Design the pinion that joins two stages of a micro servo's gear train: it is fixed in a brass wheel 1.0 mm thick, turns freely with it on a 1.38 mm shaft, and drives the next wheel with 16 N at its teeth at stall. Heights start at the shaft's collar, where brass wheel and pinion both rest. The driven wheel has 32 teeth of module 0.3, a profile shift of -0.6 and all the backlash; it lies 6.0 mm away and spans 1.25 to 2.65 mm, and a part turning at another speed sits at 2.85. Speed reaches 1,640 rpm, in grease. One goes in each of 100,000 servos a year.

At 6.0 mm centres the mating wheel leaves eight teeth, with a shift of +0.6, which also clears undercut. The load decides the material: about 17 N along the line of action on 1.4 mm of face presses the flanks with roughly 0.418 x √(12 x 206,000 / 0.33) = 1,150 MPa. Brass would yield, so it is case-hardening steel, turned, hobbed and carbonitrided.

The same teeth serve twice. Over the lowest 1.0 mm they are topped from 3.27 to 2.6 mm across and become a splined stub for the brass wheel. Only the tips are pressed, so the bore keeps its size. The step above the stub seats the wheel.

The bore is 1.4 mm, for 0.02 mm of running play, with 0.3 mm of metal left under the tooth roots. A length of 2.75 mm leaves 0.1 mm of end play, and its 0.1 mm top chamfer starts just where the driven wheel ends.

The part in FreeCAD (millimetres):

```python
"""Second pinion."""

import FreeCAD as App
import Part
from FreeCAD import Vector
from math import acos, cos, pi, radians, sin, tan

DECK = 15
PAD_H = 0.15
OVERSIZE = 0.02  # teeth are drawn past the blank, whose turned rim gives their tips


class Gear:
    def __init__(self, module, teeth, shift, tip, angle, backlash):
        self.module = module
        self.teeth = teeth
        self.shift = shift
        self.tip = tip
        self.angle = angle
        self.backlash = backlash


PINION_2 = Gear(0.3, 8, 0.6, 3.27, 20, 0)
FACE_1 = 0.8
FACE_2 = 1
FACE_3 = 1.4
GEAR_GAP, END_PLAY, TOOTH_CHAMFER = 0.2, 0.1, 0.1
GEAR_1_Z = DECK + PAD_H
GEAR_2_Z = GEAR_1_Z + FACE_1 + GEAR_GAP
GEAR_3_Z = GEAR_2_Z + FACE_2 + GEAR_GAP + END_PLAY / 2  # gear 2 also floats with the output
OUTPUT_Z = GEAR_3_Z + FACE_3 + GEAR_GAP
PINION_2_L = OUTPUT_Z - END_PLAY - GEAR_2_Z
SENSOR_BORE = 1.4


def root_d(gear):
    return gear.module * (gear.teeth - 2.5 + 2 * gear.shift)


def stub_d(pinion):
    """Where a pinion enters its wheel, its teeth are topped to about half their height."""
    return round(pinion.module * (pinion.teeth + 2 * pinion.shift - 0.4), 1)


def polar(r, angle):
    return Vector(r * cos(angle), r * sin(angle), 0)


def half_tooth(gear, r):
    """Half the angle that a tooth fills at radius r; the flank is radial inside the base circle."""
    angle, pitch_r = radians(gear.angle), gear.module * gear.teeth / 2
    thickness = gear.module * (pi / 2 + 2 * gear.shift * tan(angle)) - gear.backlash
    rolled = acos(min(1, pitch_r * cos(angle) / r))
    return thickness / (2 * pitch_r) + tan(angle) - angle - tan(rolled) + rolled


def tooth_outline(gear, tip_d):
    """The section of a spur gear, with one tooth on +x."""
    root, tip, pitch = root_d(gear) / 2, tip_d / 2, 2 * pi / gear.teeth
    base = gear.module * gear.teeth / 2 * cos(radians(gear.angle))
    foot = base if base > root + 0.02 else root
    radii = (foot, foot + 0.45 * (tip - foot), tip)
    edges = []
    for k in range(gear.teeth):
        rising = [polar(r, k * pitch - half_tooth(gear, r)) for r in radii]
        falling = [polar(r, k * pitch + half_tooth(gear, r)) for r in reversed(radii)]
        before, after, following = (polar(root, n * pitch + side * half_tooth(gear, root)) for n, side in ((k, -1), (k, 1), (k + 1, -1)))
        if foot > root:
            edges.append(Part.LineSegment(before, rising[0]).toShape())
        edges.append(Part.Arc(*rising).toShape())
        edges.append(Part.Arc(rising[2], polar(tip, k * pitch), falling[0]).toShape())
        edges.append(Part.Arc(*falling).toShape())
        if foot > root:
            edges.append(Part.LineSegment(falling[2], after).toShape())
        edges.append(Part.Arc(after, polar(root, (k + 0.5) * pitch), following).toShape())
    return Part.Face(Part.Wire(edges))


def pinion_profile(gear, length, stub):
    """The turned blank of a pinion as (radius, z), from its lower end up."""
    tip, low, c = gear.tip / 2, stub_d(gear) / 2, TOOTH_CHAMFER
    foot = [(low - c, 0), (low, c), (low, stub), (tip, stub)] if stub else [(tip - c, 0), (tip, c)]
    return foot + [(tip, length - c), (tip - c, length)]


gear = PINION_2
length = PINION_2_L
bore = SENSOR_BORE
stub = FACE_2

outline = tooth_outline(gear, gear.tip + OVERSIZE)
profile = [(bore / 2, 0), *pinion_profile(gear, length, stub), (bore / 2, length), (bore / 2, 0)]
section = Part.Face(Part.makePolygon([Vector(r, 0, z) for r, z in profile]))
blank = section.revolve(Vector(0, 0, 0), Vector(0, 0, 1), 360)
# the seam of the blank goes into a tooth gap, so that it splits no tooth tip
blank = blank.rotated(Vector(0, 0, 0), Vector(0, 0, 1), 180 / gear.teeth)

result = blank.common(outline.extrude(Vector(0, 0, length)))
Part.show(result)
```
